The worm that moves a casting reel's line guide has a 4.0 mm journal at one end, and this bearing carries it in the end of a brass guard tube. The tube's seat is 6.3 mm in diameter and 2.5 mm deep, down to a step where the bore narrows to 6.2 mm; lengthwise, 2.6 mm is free between the worm's 5.5 mm shoulder and a keeper plate that closes the tube. The journal turns at up to half the spool's speed, in the cast as well, under a few newtons sideways and endways, and may run wet and without grease. Make 30,000 a year.

Running wet and dry of grease at casting speed calls for a plastic that slides on steel by itself, so I choose acetal. The bush is a plain ring 2.5 mm long, which leaves 0.1 mm of end play at the worm's shoulder. It fills the depth of its seat, so I tolerance the length downward only, 2.4 to 2.5 mm: a longer one would stand proud and push on the keeper. Outside it is 6.25 mm, an easy slip into the tube. The 4.15 mm bore leaves room for the journal, and the wall is just over 1 mm.

It is injection moulded on a core pin, and the gate is the awkward point. The outside seats, the bore runs, and both ends take thrust, so a gate stub would foul on any of them. I sink the 0.6 mm gate in a pocket in one end, 1.6 mm wide and 0.6 mm deep, where its stub stays below the face. The rest of that end still bears, so the bush works either way round and the assembler needn't look.

The model, in CadQuery:

```python
"""Worm bush. Lies on the worm's journal, between its shoulder and the keeper plate. Its gate lies in a pocket in one end, and it works either way round."""

import cadquery as cq

SLIP = 0.05
BUSH_SEAT = 6.3
BUSH_BORE = 4.15
BUSH_L = 2.5
GATE_POCKET_W, GATE_POCKET = 1.6, 0.6  # sinks the bush's gate, since each of its faces seats or runs

pocket = cq.Workplane("XY").box(BUSH_SEAT, GATE_POCKET_W, GATE_POCKET, centered=(False, True, False))

result = (
    cq.Workplane("XY")
    .circle((BUSH_SEAT - SLIP) / 2)
    .circle(BUSH_BORE / 2)
    .extrude(BUSH_L)
    .cut(pocket)
)
```
